- One of two longitudinal members under the rear of a 15 t transfer cart. It carries the deck and goods to the rear axle.
- Datum: its front end, against a cross plate. Its rear end meets the end plate at 2807.5 mm.
- Deck above and axle pad below are 160 mm apart; the axle's middle is at 2172.5.
- Goods press down at 1455.5 and 2619.5, with up to 55 kN each at crane set-down.
- A battery tray of 680 kg hangs from this member and its twin. Its flange lies against the underside from 225.5 to 1429.5, and has 12 mm holes for M10 at 302.5, 652.5, 1002.5 and 1352.5, on the member's centreline.
- A cable clip with a 5.5 mm hole sits underneath at 2577.5.
- A steered tyre sweeps to about 110 mm outboard of the centreline; battery cells stand 150 mm inboard.
- Steel frame, indoors. 120 a year.

The worst moment is over the axle: 55 kN acting 447 mm behind it gives 24.6 kNm. A hollow section 120 x 160 x 10 in S355 fills the height between deck and pad. Its modulus is about 207 cm³ after the rounded corners, so it sees 119 MPa with no help from the deck. Being closed, it also resists twist when the load sits unevenly. At 120 wide it leaves about 50 mm to the steered tyre.

It is stock section sawn square to 2807.5 mm, which leaves only drilling and tapping. The 10 mm lower wall takes the tray's four M10 threads and one M5 for the clip directly, so no nuts are needed inside a closed beam. An 8 mm hole in the underside, at 1480, vents the beam while its ends are welded shut, and drains it afterwards. Halfway along, at 1403.75, it would lie under the tray's flange, about 26 mm short of the flange's end, and couldn't drain the beam. At 1480 its edge is 46.5 mm clear of the flange, so it stays open.

CAD program (build123d, mm):

```python
"""Rear beam."""

from build123d import *

DECK_LENGTH = 4000
OVERHANG = 10
SKIN_T = 10
END_OUT = DECK_LENGTH / 2 - OVERHANG
END_IN = END_OUT - SKIN_T
BEAM_W = 120
BEAM_H = 160
BEAM_WALL = 10
BEAM_R = 20
BULKHEAD_X = 835
BULKHEAD_T = 15
BULKHEAD_IN = BULKHEAD_X - BULKHEAD_T / 2
BEAM_LENGTH = END_IN + BULKHEAD_IN
STEERING_CLIP_X = 1750
TRAY_HOLE_XS = (-525, -175, 175, 525)
DRAIN_Z = 1480  # clear of the tray's flange, which ends at 1429.5
CUT = Mode.SUBTRACT


def beam(*threads):
    """A box beam with a vent and drain, and these (size, z) tapped in its underside."""
    with BuildPart() as piece:
        with BuildSketch():
            RectangleRounded(BEAM_W, BEAM_H, BEAM_R)
            RectangleRounded(BEAM_W - 2 * BEAM_WALL, BEAM_H - 2 * BEAM_WALL, BEAM_R - BEAM_WALL, mode=CUT)
        extrude(amount=BEAM_LENGTH)
        for d, z in ((8, DRAIN_Z), *threads):
            with Locations(Plane.XZ.offset(BEAM_H / 2)):
                with Locations((0, z)):
                    Hole(d / 2, BEAM_WALL + 1)
    return piece.part


REAR_BEAM_THREADS = [*[(10, BULKHEAD_IN + x) for x in TRAY_HOLE_XS], (5, BULKHEAD_IN + STEERING_CLIP_X)]

result = beam(*REAR_BEAM_THREADS)
```
